- Stiffens the top corner of a tubular guard that protects thrusters from knocks against the ship.
- Two tubes meet there, both 160 mm square with 10 mm walls. One falls away at 41° below level. The other is a post that leans 13.6° from upright.
- Datum: the point where the tubes' inner faces meet. The angle between these faces is 62.6°.
- The tubes are already welded to each other, and that weld runs through the datum.
- The post has a vent hole of 20 mm in its inner face, at the middle of its width and 50 mm from the datum. It must stay open.
- The part must stay within the tubes' 160 mm width, so that nothing catches on it.
- No rated load: a knock should bend the tubes before it opens the corner.
- Sea water, painted. Four a year.

A knock tries to open or close the angle between the tubes, and their butt weld alone would take all of that bending. A flat plate across the inside of the corner moves the bending away from the weld.

It is 15 mm S355, half as thick again as the tube walls, so the walls give first. It reaches 330 mm along each tube, about twice the tube's width.

The tip is cut off 40 mm from the corner along both sides. It therefore clears the weld that is already there, and water can't sit in a closed pocket. That leaves 290 mm of weld along each tube. The outer edge runs straight between the two ends.

The plate lies inside the tubes' width, 25 mm in from their outer side, so the guard stays smooth outside. There it also passes the post's vent hole with 30 mm to spare; in the middle of the tubes it would cover the hole. Four straight cuts make it, with no bends or holes.

The model, in FreeCAD:

```python
"""Peak gusset."""

import math
import FreeCAD as App
import Part
from FreeCAD import Vector

LAND = 20  # beside a fillet weld
POST_LEAN = 13.6
STRUT_SLOPE = 41
GUSSET_T = 15
PEAK_GUSSET = 330


def polar(r, angle):
    return Vector(r * math.cos(math.radians(angle)), r * math.sin(math.radians(angle)), 0)


a = PEAK_GUSSET
angle_a = 180 + STRUT_SLOPE
b = PEAK_GUSSET
angle_b = 270 + POST_LEAN

corners = [polar(2 * LAND, angle_a), polar(a, angle_a), polar(b, angle_b), polar(2 * LAND, angle_b)]
outline = Part.makePolygon(corners + corners[:1])
piece = Part.Face(outline).extrude(Vector(0, 0, GUSSET_T))

result = piece
Part.show(result)
```
